A thigh cuff is pulled snug by a webbing strap that crosses its front. Beyond the cuff's stiff plate the strap would flap and catch on things. This part holds it down there.

- Datum: the cloth face of the cuff, on the strap's centre line, at the plate's edge.
- Strap: 40 mm wide, 1.2 mm thick. Its underside runs 2.5 mm above the cloth, level with the plate's front.
- The strap is fixed to the plate, and must lie loose under the part.
- The cloth is free for 28 mm from the plate's edge along the strap, and for 43 mm to each side of the centre line.
- The part is attached to that cloth.
- It only guides: the strap's pull goes into the plate.
- Sweat, rain, and rubbing by clothes. Strangers tug at it daily.
- 4,000 a year, two per product.

The keeper is a bridge of padded cloth, soft against hands and clothing and able to be sewn to the cuff's own cloth. It is 2 mm thick, which gives the arch some body.

The strap's top lies 2.5 + 1.2 = 3.7 mm above the cloth. The bridge's underside stands at 3.8 mm and is flat for 41 mm, which lets 40 mm webbing lie loose but not twist. Cloth cannot be trusted to keep a gap of 0.1 mm, so the bridge will touch the strap; the strap still lies loose, with 2.5 mm of room below it. Sloping sides at 45 degrees lead down to the cloth without a hard fold.

Each foot is 9 mm long. That gives room for a seam 2.5 mm in from the edge, with enough cloth outside it not to fray loose. Over both feet the keeper spans 72 mm, inside the 86 mm available. It is 19 mm wide along the strap.

Corners are rounded to 5 mm, because square ones lift and peel first. The seam turns there at a radius of 2.5 mm, so that it stays 2.5 mm in; with square corners it would come within 1.5 mm of the round edge. The flat blank is cut by laser, which also seals the edge.

CAD program (FreeCAD, mm):

```python
"""Cuff keeper. X runs across the strap, Y out of the cloth and Z along the strap.
The origin lies on the cloth's face under the keeper's middle, 9.5 mm beyond the plate's edge."""

import FreeCAD as App
import Part
from FreeCAD import Vector
from math import cos, radians, sin

CUFF_PLATE_T = 2.5
WEB_W = 40
WEB_T = 1.2
KEEPER_W = 19
SEAM = (2.5, 0.5, 0.25)


def polar(radius, angle):
    return radius * cos(radians(angle)), radius * sin(radians(angle))


def advance(x, y, heading, step):
    if isinstance(step, tuple):
        run, way, turn = 2 * step[0] * sin(radians(abs(step[1]) / 2)), heading + step[1] / 2, step[1]
    else:
        run, way, turn = step, heading, 0
    dx, dy = polar(run, way)
    return x + dx, y + dy, heading + turn


def end_of(route):
    place = route[:3]
    for step in route[3]:
        place = advance(*place, step)
    return place


def beside(route, left):
    x, y, heading, steps = route
    dx, dy = polar(left, heading + 90)
    return x + dx, y + dy, heading, [(s[0] - left * s[1] / abs(s[1]), s[1]) if isinstance(s, tuple) else s for s in steps]


def trimmed(route, start, end):
    """The route with its first and last straights shortened."""
    steps = route[3]
    return (*advance(*route[:3], start), [steps[0] - start, *steps[1:-1], steps[-1] - end])


def band(route, thickness):
    """The plan of a strip of that thickness along a route."""
    sides, ends = [], []
    for left in (thickness / 2, -thickness / 2):
        edges = []
        *place, steps = beside(route, left)
        ends.append(Vector(*place[:2], 0))
        for step in steps:
            after = advance(*place, step)
            a, b = Vector(*place[:2], 0), Vector(*after[:2], 0)
            if isinstance(step, tuple):
                middle = advance(*place, (step[0], step[1] / 2))
                edges.append(Part.Arc(a, Vector(*middle[:2], 0), b).toShape())
            else:
                edges.append(Part.LineSegment(a, b).toShape())
            place = after
        ends.append(Vector(*place[:2], 0))
        sides.append(edges)
    first = Part.LineSegment(ends[2], ends[0]).toShape()
    last = Part.LineSegment(ends[1], ends[3]).toShape()
    return Part.Face(Part.Wire([*sides[0], last, *reversed(sides[1]), first]))


def end_corners(part, route, height):
    """The four short edges at the ends of a strip."""
    points = [Vector(x, y, z) for x, y, _ in (route[:3], end_of(route)) for z in (-height / 2, height / 2)]
    return [min(part.Edges, key=lambda e: (e.CenterOfMass - p).Length) for p in points]


def make_strip(route, thickness, height, corner):
    """Cloth or foam along a route, with round corners."""
    plan = band(route, thickness)
    plan.translate(Vector(0, 0, -height / 2))
    strip = plan.extrude(Vector(0, 0, height))
    return strip.makeFillet(corner, end_corners(strip, route, height))


def keeper_route(thickness, rise, foot):
    """A bridge over the webbing, with its feet on y = 0."""
    radius, slope = 1.6 * thickness, 45
    ramp = (rise - 2 * radius * (1 - cos(radians(slope)))) / sin(radians(slope))
    steps = [foot, (radius, slope), ramp, (radius, -slope), WEB_W + 1, (radius, -slope), ramp, (radius, slope), foot]
    return -end_of((0, 0, 0, steps))[0] / 2, thickness / 2, 0, steps


CUFF_KEEPER = keeper_route(2, CUFF_PLATE_T + WEB_T + 0.1, 9)
route = CUFF_KEEPER
thickness = 2
height = KEEPER_W
corner = 5

(inset, width, depth), face = SEAM, beside(route, thickness / 2)
# The seam's corners share their centres with the keeper's
lines = [make_strip(trimmed(face, by, by), 2 * depth * k, height - 2 * by, corner - by) for k, by in ((1, inset - width / 2), (1.5, inset + width / 2))]
strip = make_strip(route, thickness, height, corner)

result = strip.cut(lines[0].cut(lines[1])).removeSplitter()
Part.show(result)
```
